Two tension springs pull a circuit breaker's 20 mm main shaft open and keep it there, each through one of these levers, so 6,000 are made a year. Seen from the shaft's axis, a spring's fixed end hangs 110 mm below and 2 in front; its upper loop goes round a 6 mm stud with a 5 mm knurled spigot, which stands 62° below the rearward horizontal when open and rises 50° as the breaker closes. The spring has 5.1 N/mm and a free length of 82, and its loops add 8 to the distance between the pins; its coils reach out to 37 from the breaker's centre plane, where a steel plate follows at 41.5. Together the springs must hold the open shaft with at least 2 N·m, and pull harder when it is closed, over 10,000 operations.

What matters is the radius, since it sets both moments. At 21 mm the open spring is stretched by 18.2 and pulls 5.1 × 18.2 = 93 N on a lever of 12.2, or 1.1 N·m a side. Closed, the arm stands square to the spring: 5.1 × 34 = 173 N on the full 21 mm gives 3.6 N·m, just when the contacts have to start moving.

The gap between coils and plate is 4.5, and 4 mm sheet uses it with a little air on both sides.

The hub is 27 across on a 20 mm bore, and the eye 12 across. That ring of 3.5 is too narrow to punch from 4 mm sheet, so the arm is laser cut. Its stud hole is reamed to 5 for the knurl to grip. S355 suits the weld to the shaft.

CAD program (build123d, mm):

```python
"""Spring arm."""

import math
from build123d import *

CUT = Mode.SUBTRACT


def polar(r, angle, centre=(0, 0)):
    return centre[0] + r * math.cos(math.radians(angle)), centre[1] + r * math.sin(math.radians(angle))


def heading(a, b):
    return math.degrees(math.atan2(b[1] - a[1], b[0] - a[0]))


MAIN_D = 20
HUB_R = 13.5
CRANK_T = 4
SPRING_ARM_R = 21
STUD_SPIGOT = 5


def closed(arcs):
    """A face from corners given as (start, middle, end) of an arc, or one point, joined by lines."""
    edges = []
    for arc, following in zip(arcs, arcs[1:] + arcs[:1]):
        if len(arc) == 3:
            edges.append(Edge.make_three_point_arc(*arc))
        if math.dist(arc[-1], following[0]) > 1e-6:
            edges.append(Edge.make_line(arc[-1], following[0]))
    face = Face(Wire(edges))
    return face if face.normal_at().Z > 0 else closed([arc[::-1] for arc in arcs[::-1]])


def belt(*nodes):
    """The outline that runs anticlockwise round (centre, radius) nodes; a negative radius is a hollow."""
    normals = [heading(a, b) - math.degrees(math.acos((ra - rb) / math.dist(a, b))) for (a, ra), (b, rb) in zip(nodes, nodes[1:] + nodes[:1])]
    arcs = []
    for k, (centre, r) in enumerate(nodes):
        sweep = (normals[k] - normals[k - 1]) % 360 - (360 if r < 0 else 0)
        arcs.append([polar(r, normals[k - 1] + sweep * f, centre) for f in (0, 0.5, 1)] if r else [centre])
    return closed(arcs)


def holes(d, *centres):
    with Locations(*centres):
        Circle(d / 2, mode=CUT)


def shaft_plate(*eyes, hub=HUB_R):
    """A plate welded on the main shaft; each eye is (centre, radius, hole)."""
    with BuildPart() as plate:
        with BuildSketch():
            add(belt(((0, 0), hub), *[eye[:2] for eye in eyes]))
            holes(MAIN_D, (0, 0))
            for centre, _, hole in eyes:
                if hole:
                    holes(hole, centre)
        extrude(amount=CRANK_T)
    return plate.part


result = shaft_plate(((SPRING_ARM_R, 0), 6, STUD_SPIGOT))
```
